- Inside a grinder's sheet-steel lid, something must carry the plastic liner, both hinges and the tongue of the safety lock.
- Datum: middle of the sample room, seen from above; heights from the lid's lower edge.
- The lid's inside is 281 mm wide and reaches 108.5 mm to front and rear, with 36.5 mm radii at the front corners.
- The liner's bowl passes upwards, 203 × 155 mm outside at its mouth. Its flat rim, 226 × 178 mm, is glued on from below, with the joint face 4.5 mm up.
- Hinge leaves take M4 screws from below, ±129.5 mm out, 67 and 79 mm behind the datum. Each hinge resists with 1.2 N m.
- The tongue's M4 screws: 129.5 mm right, 30 and 42 mm in front.
- With the lid shut, the tray's two lifting ears stand 8 mm up. They are 40 mm wide, and their tips are 125 mm out to left and right.
- The screws' upper side can't be reached once the liner is in. 300 a year.

Six screws have to hold in a plate whose back can't be reached, so the thickness follows from the thread. In 3 mm of steel an M4 has 3 / 0.7 = 4 turns; in 1.5 mm it would have two. A hinge's 1.2 N m on screws 12 mm apart makes about 1,200 / 12 = 100 N, which four turns hold easily. The plate is DC01, laser-cut flat, drilled and tapped, then welded into the lid and powder coated with the six threads plugged, as the coat would clog them.

- **Outline.** It fills the lid's plan, so it can be welded along the walls and keeps the lid in shape.
- **Window, 208 × 160 mm.** The bowl passes with 2.5 mm to spare on each side, which takes the liner's rounded root. A strip 9 mm wide is left above the rim for glue.
- **Two slots, 12 × 46 mm.** The tray's ears rise more than 3 mm past the plate's underside and would hold the lid open. The slots clear their tips and sides by 3 mm.

The part in CadQuery (millimetres):

```python
"""Lid frame, right way up, with y to the rear.

The brief's datum is at x = 0, y = 10; z = 0 is the plate's underside, 4.5 mm above the lid's lower edge.
"""

import cadquery as cq

T = 1.5
T3 = 3
TOP_W = 284
AXIS_Y = 10  # the middle of the sample room
FRONT, BACK, CORNER_R = -100, 120, 38
PIVOT_Y = 110
HINGE_X = 129.5
LEAF_SCREWS = (-21, -33)
WINDOW = (208, 160, 26)
EAR_TIP = 125
EAR_W = 40
LOCK_AT = (HINGE_X, -45)
TONGUE_SCREWS = (13, 25)
FRAME_TAPS = [(s * HINGE_X, PIVOT_Y + y) for s in (-1, 1) for y in LEAF_SCREWS] + [(LOCK_AT[0], LOCK_AT[1] + y) for y in TONGUE_SCREWS]
INNER = TOP_W / 2 - T


def window(at, width, height, radius):
    """The cutter for an opening with round corners."""
    return (
        cq.Workplane("XY")
        .center(*at)
        .rect(width, height)
        .extrude(T3)
        .edges("|Z")
        .fillet(radius)
    )


# The plan inside the lid's walls
frame = (
    cq.Workplane("XY")
    .center(0, (FRONT + BACK) / 2)
    .rect(2 * INNER, BACK - FRONT - 2 * T)
    .extrude(T3)
    .edges("|Z")
    .edges("<Y")
    .fillet(CORNER_R - T)
)
frame = frame.cut(window((0, AXIS_Y), *WINDOW))
for s in (-1, 1):
    frame = frame.cut(window((s * (EAR_TIP - 3), AXIS_Y), 12, EAR_W + 6, 3))  # for the tray's ears
frame = frame.cut(cq.Workplane("XY").pushPoints(FRAME_TAPS).circle(4 / 2).extrude(T3))

result = frame
```
